- A free-running wheel that carries the back of a 360 g floor robot: about 1 N each, 0.2 m/s on hard floors.
- It turns on a fixed steel pin, 2 mm across, whose axis lies 12.5 mm over the floor.
- It stands in an arch with walls 8.8 mm apart and a round roof of 13.6 mm radius, centred 2.5 mm above the pin. The walls take its side thrust.
- Dust and hair get in, and nobody will oil it.
- The robot swings in curves, so the wheel is also dragged sideways.
- Whoever fits it shouldn't have to look which way round it goes.
- 400,000 a year.

The pin's height fixes the diameter at 25 mm. With 1 N on a bore 8.2 mm long the pressure is 1 / (2 × 8.2) = 0.06 MPa, so no bush is needed: polypropylene runs on the steel pin itself, and it is cheap.

The bore is 2.2 mm, loose enough to keep turning with some dust in it. The hub stands 0.6 mm past the tread on both sides. It meets the arch's walls first, at a small radius where rubbing brakes least, and leaves 0.3 mm of play a side.

The tread is 7 mm wide and rounded, so that it slips round in curves instead of digging in with an edge. A web of 1.6 mm joins it to the hub in the middle, so the wheel can go in either way round.

The mould's gate lies in a notch 0.6 mm deep across the tread. Its stub then touches neither floor nor wall.

CAD program (build123d, mm):

```python
"""Rear wheel, drawn lying on its side: z runs along the pin, and the origin is the wheel's centre."""

import math
from build123d import *

CUT = Mode.SUBTRACT
LEAD_IN = 0.45
GATE_SINK = 0.6
GATE_NOTCH_D = 2
HUB_D = 4.4
PRESS_D = 1.98
RUN_D = 2.12
REAR_D = 25
REAR_W = 7
REAR_WEB = 1.6


def rounds(places, z0, z1, d0, d1=None, mode=Mode.ADD):
    """A boss, pin or hole at each place, d0 across at z0 and d1 at z1."""
    with Locations(*[(x, y, z0) for x, y in places]):
        if d1 is None:
            Cylinder(d0 / 2, z1 - z0, align=(Align.CENTER, Align.CENTER, Align.MIN), mode=mode)
        else:
            Cone(d0 / 2, d1 / 2, z1 - z0, align=(Align.CENTER, Align.CENTER, Align.MIN), mode=mode)


def turned(points, mode=Mode.ADD):
    """A body of revolution about z through (radius, z) points."""
    with BuildSketch(Plane.XZ) as section:
        Polygon(*points, align=None)
    revolve(section.sketch, Axis.Z, mode=mode)


def bores(places, mouth, end, d, lead_in=LEAD_IN):
    """Holes with a lead-in at their mouth."""
    neck = mouth + math.copysign(lead_in, end - mouth)
    with BuildPart(mode=Mode.PRIVATE) as pin:
        turned([(0, mouth), (d / 2 + lead_in, mouth), (d / 2, neck), (d / 2, end), (0, end)])
    with Locations(*places):
        add(pin.part, mode=CUT)


ORIGIN = [(0, 0)]


def press_bore(mouth, end, d=PRESS_D):
    """A bore for a 2 mm shaft, with a lead-in where that enters."""
    bores(ORIGIN, mouth, end, d, 0.3)


radius, half, hub = REAR_D / 2, REAR_W / 2, HUB_D / 2
side = [(0, half + 0.6), (hub, half + 0.6), (hub + 0.1, REAR_WEB / 2), (radius - 1.9, REAR_WEB / 2), (radius - 1.8, half), (radius - 0.7, half)]
with BuildPart() as wheel:
    with BuildSketch(Plane.XZ):
        with BuildLine():
            Polyline(*side[::-1], *[(r, -z) for r, z in side])
            ThreePointArc(side[-1], (radius, 0), (side[-1][0], -half))
        make_face()
    revolve(axis=Axis.Z)
    press_bore(-half - 0.6, half + 0.6, RUN_D + 0.08)
    # A notch across the tread sinks the vestige of the gate
    with BuildPart(mode=CUT):
        rounds([(radius - GATE_SINK + GATE_NOTCH_D / 2, 0)], 0, half, GATE_NOTCH_D, GATE_NOTCH_D + 0.2)
        mirror(about=Plane.XY)

result = wheel.part
```
